This part joins a robot's forearm to its elbow and holds the socket for the robot's cable. Heights count from the elbow face.

- Elbow: four M4 screws from the robot's side on a 50 mm circle, at 0, 90, 180 and 270°. A 4 mm dowel on that circle at 22.5° enters by less than 6 mm.
- Forearm: two half shells begin at 3 mm. Their common bore is 60.4 mm and ends at 16.5 mm. Four radial M2.5 countersunk screws come in at 9 mm height, at 45, 135, 225 and 305°, and reach to 25 mm from the axis.
- Socket: 20 mm thread, 13 mm long from the back of its panel, with a nut 23 mm across flats. It faces the elbow and must not stand past the elbow face.
- Load: 5.2 N m of bending.
- Dry indoor use; 40 a year.

Everything here is round or drilled, so I turn it from aluminium 6061-T6 and then drill, tap and ream it. Aluminium takes the M4 and M2.5 threads directly.

A 68 mm rim, 3 mm thick, seats the shells, and a 60 mm spigot centres them with 0.4 mm of play. The bending puts 5.2 N m / 50 mm = 104 N on an M4 screw, little for a thread through the full 16 mm.

The socket sits in a 3 mm panel at the top of a 41 mm recess. Its front then ends 3 mm inside the elbow face, and about 7 mm stays free round the nut's corners for a socket wrench. The wall left round the recess is 9.5 mm thick. It holds the M4 holes with 2.5 mm to the recess, and gives the radial screws nearly 5 mm of thread.

The dowel hole is reamed 6 mm deep and ends below the radial screws.

The model, in build123d:

```python
"""Base flange. The face toward the elbow: four M4 and a dowel hole on a 50 circle, and a 20.2 hole for a GX20 socket."""

from build123d import *

LOW = (Align.CENTER, Align.CENTER, Align.MIN)
HIGH = (Align.CENTER, Align.CENTER, Align.MAX)
FLANGE_D, FLANGE_T, FLANGE_SPIGOT, FLANGE_H, FLANGE_RECESS, PANEL_T, FLANGE_PCD = 68, 3, 60, 16, 41, 3, 50
RADIAL_SCREWS, RADIAL_Z = (45, 135, 225, 305), 9  # one is off the square, so that the shells go on one way only
DOWEL_D, DOWEL_DEEP, DOWEL_AT = 4, 6, 22.5  # H7, on the bolt circle
CIRCULAR_GX_THREAD = 20  # thread, pitch 1 mm


def facing(at, way):
    """A place at a point, with its z along a direction."""
    return Plane(at, z_dir=way).location


def radial(angle, radius, z):
    """A place on a cylinder about z, facing outward."""
    return Rot(0, 0, angle) * facing((radius, 0, z), (1, 0, 0))


def bore(place, d, depth, above=0):
    """A flat-bottomed hole in the part being built, down from a place."""
    with Locations(place * Pos(0, 0, above)):
        Cylinder(d / 2, depth + above, align=HIGH, mode=Mode.SUBTRACT)


def turned(profile):
    """A profile of (radius, z) turned about z."""
    with BuildPart() as body:
        with BuildSketch(Plane.XZ):
            Polygon(*profile, align=None)
        revolve(axis=Axis.Z)
    return body.part


def flange_profile():
    recess = FLANGE_H - PANEL_T
    return [(FLANGE_RECESS / 2 + 0.5, 0), (FLANGE_D / 2 - 0.5, 0), (FLANGE_D / 2, 0.5), (FLANGE_D / 2, FLANGE_T), (FLANGE_SPIGOT / 2, FLANGE_T), (FLANGE_SPIGOT / 2, FLANGE_H - 0.5), (FLANGE_SPIGOT / 2 - 0.5, FLANGE_H),
            (CIRCULAR_GX_THREAD / 2 + 0.1, FLANGE_H), (CIRCULAR_GX_THREAD / 2 + 0.1, recess), (FLANGE_RECESS / 2, recess), (FLANGE_RECESS / 2, 0.5)]


with BuildPart() as flange:
    add(turned(flange_profile()))
    with PolarLocations(FLANGE_PCD / 2, 4):
        Cylinder(4 / 2, FLANGE_H, align=LOW, mode=Mode.SUBTRACT)
    with PolarLocations(FLANGE_PCD / 2, 1, DOWEL_AT):
        Cylinder(DOWEL_D / 2, DOWEL_DEEP, align=LOW, mode=Mode.SUBTRACT)
    for angle in RADIAL_SCREWS:
        bore(radial(angle, FLANGE_SPIGOT / 2, RADIAL_Z), 2.5, (FLANGE_SPIGOT - FLANGE_RECESS) / 2 + 1, 1)

result = flange.part
```
